A lift chain in a truck's mast runs over a sheave, and this pin is the fixed axle on which the sheave turns. The sheave is 30 mm wide with a plain bush of 30 mm bore, and it runs midway between two lugs, each 10 mm thick with a 30.24 mm hole, whose outer faces are 52 mm apart. The chain pulls down on both sides with 9.2 kN each, so the pin carries 18.4 kN; fitters must be able to draw it out towards the mast's middle with hand tools, and 200 are needed a year.

A plain headed pin does this job, held by one circlip so that it comes out without force. It is turned from 42CrMo4.

The body is 29.94 mm, a running fit in the bush. The bush then sees 18.4 kN on 30 x 30 mm, or 20 MPa. With the lugs' middles 42 mm apart and the load spread over the bush, the bending is 9.2 kN x 13.5 mm = 124 N m, which makes 47 MPa.

The head is 38 mm across and 5 high, so it can't pull through the lug. From head to circlip groove there are 52.4 mm, which leaves 0.4 mm of end play over the lugs. The groove is 28.6 mm across and lies outside the lug, where there is no bending. A 1 mm chamfer leads the pin through both holes.

The part in CadQuery (millimetres):

```python
"""Sheave pin."""

import cadquery as cq

CIRCLIP = {15: (14.3, 1), 16: (15.2, 1), 20: (19, 1.2), 25: (23.9, 1.2), 30: (28.6, 1.5)}  # DIN 471: groove, thickness
RUN = 0.06  # play of a running fit
SHEAVE_BORE = 30

SHEAVE_GRIP = 52.4
d = SHEAVE_BORE
grip = SHEAVE_GRIP
high = 5

r, groove, slot, head = (d - RUN) / 2, CIRCLIP[d][0] / 2, CIRCLIP[d][1] + 0.1, d / 2 + 4
end = -grip - slot - 3

pin = (
    cq.Workplane("XZ")
    .polyline([
        (0, end),
        (r - 1, end),
        (r, end + 1),
        (r, -grip - slot),
        (groove, -grip - slot),
        (groove, -grip),
        (r, -grip),
        (r, 0),
        (head, 0),
        (head, high - 1),
        (head - 1, high),
        (0, high),
    ])
    .close()
    .revolve(360, (0, 0, 0), (0, 1, 0))
)

result = pin
```
